Service people need to identify a gearbox on the shelf or at the bench.

- It goes on the gear housing, a plain nickel-plated cylinder 45 mm across and 41.5 mm long.
- It shows the body size, the reduction and a date code, all readable from one side without turning the unit.
- The space round the gearbox in its tool is 2.5 mm all round, and the unit must still slide in.
- It meets grease, damp stores and handling with dirty gloves, and must stay readable.
- The date code changes with each batch.
- 3,000 a year.

A printed film can change with each batch, where a mark cut into the housing would go through the plating. White PET stands grease and damp, and at 0.1 mm it bends easily round the cylinder and takes almost nothing from the space in the tool. It holds by its own adhesive.

The label is 50 mm long and 15 mm wide. Round a 45 mm housing, 50 mm covers 50 / 22.55 radians, or 127 degrees, so all of it can be seen from one side. The width leaves bare housing at both ends, away from the joints.

Steel-rule dies cut it. The corners are rounded to 1.5 mm, because a sharp corner is where a glove starts to lift the film.

CAD program (CadQuery, mm):

```python
"""Label. Wrapped round the z axis, its middle on +x."""

from math import degrees
import cadquery as cq

BODY_D = 45
LABEL_W = 15
LABEL_T = 0.1
LABEL_R = 1.5
LABEL_L = 50

r = BODY_D / 2
wrap = degrees(LABEL_L / (r + LABEL_T / 2))
label = (
    cq.Workplane("XZ")
    .center(r + LABEL_T / 2, 0)
    .rect(LABEL_T, LABEL_W)
    .revolve(wrap, (-r - LABEL_T / 2, 0, 0), (-r - LABEL_T / 2, 1, 0))
    .rotate((0, 0, 0), (0, 0, 1), -wrap / 2)
    .edges()
    .filter(lambda e: e.Length() < 2 * LABEL_T)
    .fillet(LABEL_R)
)

result = label
```
